The front plate is the robot's face. It holds the camera and shades it from lamps overhead. Datum: the head tray's underside for heights, the turning axis for x.

It is fixed to the tray's curved nose, which has 1.65 mm screw holes at 16 mm either side of the middle, 9.5 mm up. The nose reaches x = 38.4 at its foot, 41.9 at height 3.4, 44.3 at 9.6 and 45 at its rim, 15 mm up. Behind the rim two posts, 3.8 mm thick, stand at x = 41, 26.8 mm either side of the middle, and reach 24.6 mm up.

The camera's board is 25 x 24 x 1 mm, with holes 21 x 12.5 mm apart. The lens is 7.4 mm across, stands 5.2 mm out from the board and lies in line with the lower holes, 9.4 mm above the board's lower edge. A cable socket at the lower edge sticks out 2.8 mm behind the board. The view, 54 x 41 degrees, must stay clear.

Other boards end at x = 35.3 and reach 37.7 mm up. Pupils take the plate off to reach the cable. 20,000 a year.

To cover the boards behind, the plate is a shallow box, 48.6 mm wide, 10.7 mm deep and reaching 40 mm up. It is moulded in ABS with 1.5 mm walls, and all its holes run along x, so the tool needs no slide.

Four bosses hold the camera with its lens 23.5 mm up and its board's front at x = 41.5. The cable socket then ends at x = 37.7, clear of the other boards. The board's lower edge hangs 0.9 mm below the tray's rim, behind it, so the plate must be lifted as it is drawn forward. The lens looks through an 8 mm hole that widens forward.

A hood, 26 mm wide, covers the top and both sides of the lens and is open below. Seen from the lens, its edges lie about 45 degrees off the axis. The view needs only 32 at its corners, so nothing shows in the picture.

The lower part is cut out to follow the tray's nose. Two screw bosses are shaped to that curve and bear on it, so tightening the screws does not bend the plate.

CAD program (build123d, mm):

```python
"""Front plate. x runs forward from the turning axis, z upward; the tray's underside lies at z = 109."""

import functools
from math import cos, radians, sin
from build123d import *

WALL = 1.5
DRAFT = 0.6
PILOT = 1.65
CLEAR = 2.3
BOSS = 4.6
TRAY_UNDER, TRAY_RIM = 109, 124
TRAY_REAR, TRAY_FRONT = -46, 45
TRAY_HALF = 30
FACE_BACK, FACE_FRONT, FACE_HALF, FACE_FOOT, FACE_TOP = 37, 47.7, 24.3, 110, 149
HOOD_HALF, HOOD_TOP = 13, 147.6
HOOD_SIDE = [(48.9, 110.8), (61, 139.8), (60.2, 149)]
FACE_SCREWS = [(-16, 118.5), (16, 118.5)]
FACE_SEAT = 46
LENS_Z = 132.5
LENS_D = 7.4
CAMERA_X = 41.5
CAMERA_HOLES = [(y, z) for y in (-10.5, 10.5) for z in (0, 12.5)]  # Raspberry Pi camera 1.3: 21 x 12.5, the lens in line with one pair


def polygon(points, radius=0):
    face = Face(Wire.make_polygon(points))
    return face.fillet_2d(radius, face.vertices()) if radius else face


def oblong(x0, x1, y0, y1, radius=0):
    return polygon([(x0, y0), (x1, y0), (x1, y1), (x0, y1)], radius)


def disc(at, d):
    return Pos(*at) * Face(Wire.make_circle(d / 2))


def prism(face, start, end, angle=0, on=Plane.XY):
    """The face at height start, drawn to end; it narrows by angle, or widens if that is negative."""
    way = 1 if end > start else -1
    solid = Solid.extrude(Pos(0, 0, start) * face, (0, 0, end - start))
    if angle:
        sides = [f for f in solid.faces() if abs(f.normal_at().Z) < 0.5]
        solid = solid.draft(sides, Plane((0, 0, start), z_dir=(0, 0, way)), angle)
    return on * solid


def pad(face, start, end, angle=DRAFT, mode=Mode.ADD, on=Plane.XY):
    add(prism(face, start, end, angle, on), mode=mode)


def pocket(face, start, end, angle=DRAFT, on=Plane.XY):
    pad(face, start, end, angle, Mode.SUBTRACT, on)


def hole(at, d, start, end, angle=0, on=Plane.XY):
    pocket(disc(at, d), start, end, angle, on)


def pilot(at, mouth, end, on=Plane.XY):
    """For a tapping screw."""
    hole(at, PILOT, mouth, end, DRAFT, on)


def pedestal(at, d, foot):
    """A round boss on a stalk of its own width."""
    (x, y), way = at, 1 if foot < at[1] else -1
    return Face(Wire([Edge.make_three_point_arc((x + d / 2, y), (x, y + way * d / 2), (x - d / 2, y)),
                      *Wire.make_polygon([(x - d / 2, y), (x - d / 2, foot), (x + d / 2, foot), (x + d / 2, y)], close=False).edges()]))


@functools.cache
def tray_body(inset):
    """A bowl: its rear curves in far, its sides and front less."""
    sections = []
    for angle in (12, 26, 40, 54, 68, 80, 88):
        rise, draw = (cos(radians(12)) - cos(radians(angle))) / (cos(radians(12)) - cos(radians(88))), 1 - sin(radians(angle))
        z = TRAY_UNDER + inset + rise * (TRAY_RIM - TRAY_UNDER - inset + (0.5 if inset else 0))
        lean = 0.02 * (TRAY_RIM - z)
        rear, front, half = TRAY_REAR + inset + lean + (15 - 0.5 * inset) * draw, TRAY_FRONT - inset - lean - (8 - inset) * draw, TRAY_HALF - inset - lean - (5.4 - 1.2 * inset) * draw
        face = oblong(rear, front, -half, half)
        face = face.fillet_2d(20 - inset - 5 * draw, face.vertices().group_by(Axis.X)[0])
        sections.append(Pos(0, 0, z) * face.fillet_2d(3.5 - inset, face.vertices().group_by(Axis.X)[-1]).outer_wire())
    return Solid.make_loft(sections)


@functools.cache
def face_body(inset):
    with BuildPart(mode=Mode.PRIVATE) as body:
        outline = oblong(-FACE_HALF + inset, FACE_HALF - inset, FACE_FOOT + inset, FACE_TOP - inset)
        outline = outline.fillet_2d(11 - inset, outline.vertices().group_by(Axis.Y)[-1])
        pad(outline.fillet_2d(7 - inset, outline.vertices().group_by(Axis.Y)[0]), FACE_BACK - inset, FACE_FRONT - inset, 1, on=Plane.YZ)
        fillet(body.faces().sort_by(Axis.X)[-1].edges(), 6 - inset)
    return body.part


def tray_room():
    """What the front plate leaves free for the tray's nose."""
    nose = [(TRAY_FRONT + 0.15, TRAY_RIM + 0.2), (TRAY_FRONT - 0.3, 117), (TRAY_FRONT - 1.4, 113.2), (TRAY_FRONT - 4.3, 110)]
    with BuildSketch() as side:
        with BuildLine():
            Spline(*nose)
            Polyline(nose[-1], (TRAY_FRONT - 6.5, TRAY_UNDER - 1), (30, TRAY_UNDER - 1), (30, TRAY_RIM + 1), nose[0])
        make_face()
    return prism(side.face(), -TRAY_HALF, TRAY_HALF, 0, Plane.XZ)


with BuildPart(mode=Mode.PRIVATE) as hood:
    for inset, mode in ((0, Mode.ADD), (WALL, Mode.SUBTRACT)):
        outline = oblong(-HOOD_HALF + inset, HOOD_HALF - inset, FACE_FOOT + 0.8 - 2 * inset, HOOD_TOP - inset)
        pad(outline.fillet_2d(4 - inset, outline.vertices().group_by(Axis.Y)[-1]), FACE_FRONT - 5, 63, DRAFT if mode == Mode.ADD else -DRAFT, mode, Plane.YZ)
    side = polygon([(40, HOOD_SIDE[0][1] - 1), (HOOD_SIDE[0][0] - 0.4, HOOD_SIDE[0][1] - 1), *HOOD_SIDE[1:], (40, HOOD_SIDE[2][1])], 0.8)
    pad(side, -20, 20, 0, Mode.INTERSECT, Plane.XZ)
with BuildPart() as plate:
    add(face_body(0))
    add(hood.part)
    add(face_body(WALL), mode=Mode.SUBTRACT)
    for y, z in CAMERA_HOLES:
        add(prism(pedestal((y, LENS_Z + z), BOSS - 0.4, FACE_TOP) if z else disc((y, LENS_Z), BOSS - 0.4), CAMERA_X, FACE_FRONT, -DRAFT, Plane.YZ) & face_body(WALL / 2))
        pilot((y, LENS_Z + z), CAMERA_X, CAMERA_X + 4.5, Plane.YZ)
    add(tray_room(), mode=Mode.SUBTRACT)
    for at in FACE_SCREWS:  # each boss is shaped to the tray's nose and bears on it
        add((prism(disc(at, 6.6), TRAY_FRONT - 2, FACE_FRONT, -DRAFT, Plane.YZ) & face_body(WALL / 2)) - tray_body(0))
        hole(at, CLEAR, TRAY_FRONT - 2, FACE_FRONT, on=Plane.YZ)
        hole(at, 4.2, FACE_SEAT, FACE_FRONT, -DRAFT, Plane.YZ)
    hole((0, LENS_Z), LENS_D + 0.6, FACE_FRONT - WALL, FACE_FRONT, -10, Plane.YZ)

result = plate.part
```
